- Datum: rear end plane of the LC plug's body; mm toward the cable.
- The part guides a 3.0 cable out of the plug and should keep it from bending below 30 radius when it is pulled sideways by hand.
- Plug body: 6.0 square, its end hollowed by a cylinder of R7 to 0.7 deep in the middle. The part should fill the hollow.
- Metal post: neck 3.6 diameter up to 1.2, then a rib 4.3 diameter and 0.3 long. The part is pushed on from the cable side and must stay on.
- Crimped sleeve: 4.2 diameter from 2.2 to 6.4, then a taper to 3.8 at 7.2, and 3.8 at most up to 10.2.
- Next plug: 6.25 between centres.
- Nothing may reach beyond 44.
- Indoors, -20 to +70 °C; 500,000 a year.

Bending with the cable and snapping over a rib both call for an elastomer, here TPE moulded on a core pin.

A lip of 3.6 bore sits on the post's neck ahead of the 4.3 rib. It overlaps the rib by 0.35 all round and stands 0.4 in from the 4.4 room behind it, small enough to strip off the pin and to push over the rib. The front is 5.9 in diameter, inside the 6.25 pitch, and its end is curved to fill the body's hollow. Inside, the room follows the stepped sleeve with a little clearance, then closes to 3.15 near the tail.

From 3.5 the outside tapers to 4.2 at 27.8, so stiffness falls toward the free cable. Four pairs of slots, each 0.4 wide and a quarter turn from the last, loosen the tail in both planes. Slots in one plane are 4.3 apart and close at about 4.3 / (0.4 / 2.4) = 26 radius. That is under 30, so the material's stiffness must do the rest, and a side-pull test has to confirm it.

CAD program (FreeCAD, mm):

```python
"""LC boot. z runs from the plug's nose toward the cable; the brief's datum is at z = LC_END."""

import FreeCAD as App
import Part
from FreeCAD import Vector
from math import sqrt

PLAY = 0.1
JACKET_D = 3.0
NECK_D = 3.6
RIB_D = 4.3
RIB_START = 1.2
POST_END = 6.2
JACKET_START = 7.2
SLEEVE_END = 10.2
SLEEVE_WALL = 0.4
EDGE = 0.15
BOOT_TAIL_D = 4.2
LC_END = 18.5
LC_END_W = 6.0
LC_SCALLOP_R = 7
LC_BOOT_TAPER, LC_BOOT_END, LC_SLOT_W, LC_SLOT_WEB, LC_SLOTS = 22, 46.3, 0.4, 2.4, (35.5, 37, 39.8, 41.3)


def round_solid(steps):
    """A solid of revolution under (diameter, z) pairs."""
    points = [Vector(d / 2, 0, z) for d, z in [(0, steps[0][1]), *steps, (0, steps[-1][1])]]
    profile = Part.Face(Part.makePolygon(points + points[:1]))
    return profile.revolve(Vector(0, 0, 0), Vector(0, 0, 1), 360)


def boot_core(start, lip, end):
    """The room in a boot: lip, crimp sleeve, cable, with a lead-in at each end."""
    sleeve_tail = JACKET_D + 2 * SLEEVE_WALL + PLAY
    return round_solid([(RIB_D, start), (NECK_D, lip + 0.5), (NECK_D, lip + RIB_START), (RIB_D + PLAY, lip + RIB_START), (RIB_D, lip + POST_END),
                        (sleeve_tail + PLAY, lip + JACKET_START), (sleeve_tail, lip + SLEEVE_END + 0.3),
                        (JACKET_D + 0.5, lip + SLEEVE_END + 1.5), (JACKET_D + EDGE, end - 0.3), (JACKET_D + 0.5, end)])


def boot_slots(rows, width, web):
    """Pairs of slots, each row a quarter turn from the last; web is what stands between a pair."""
    slots = []
    for i, z in enumerate(rows):
        slot = Part.makeBox(3, 8, width, Vector(web / 2, -4, z - width / 2))
        for angle in (90 * i, 90 * i + 180):
            slots.append(slot.rotated(Vector(0, 0, 0), Vector(0, 0, 1), angle))
    return Part.makeCompound(slots)


def lc_scallop():
    """The hollow in the rear body's end, which the boot's end fills."""
    centre = LC_END + sqrt(LC_SCALLOP_R ** 2 - (LC_END_W / 2) ** 2)
    return Part.makeCylinder(LC_SCALLOP_R, 2 * LC_END_W, Vector(0, -LC_END_W, centre), Vector(0, 1, 0))


crown = Part.makeBox(2 * LC_END_W, 2 * LC_END_W, 2, Vector(-LC_END_W, -LC_END_W, LC_END - 2)).cut(lc_scallop())

result = (
    round_solid([(LC_END_W - PLAY, LC_END - 1), (LC_END_W - PLAY, LC_BOOT_TAPER), (BOOT_TAIL_D, LC_BOOT_END)])
    .cut(crown)
    .cut(boot_core(LC_END - 1, LC_END, LC_BOOT_END))
    .cut(boot_slots(LC_SLOTS, LC_SLOT_W, LC_SLOT_WEB))
    .removeSplitter()
)
Part.show(result)
```
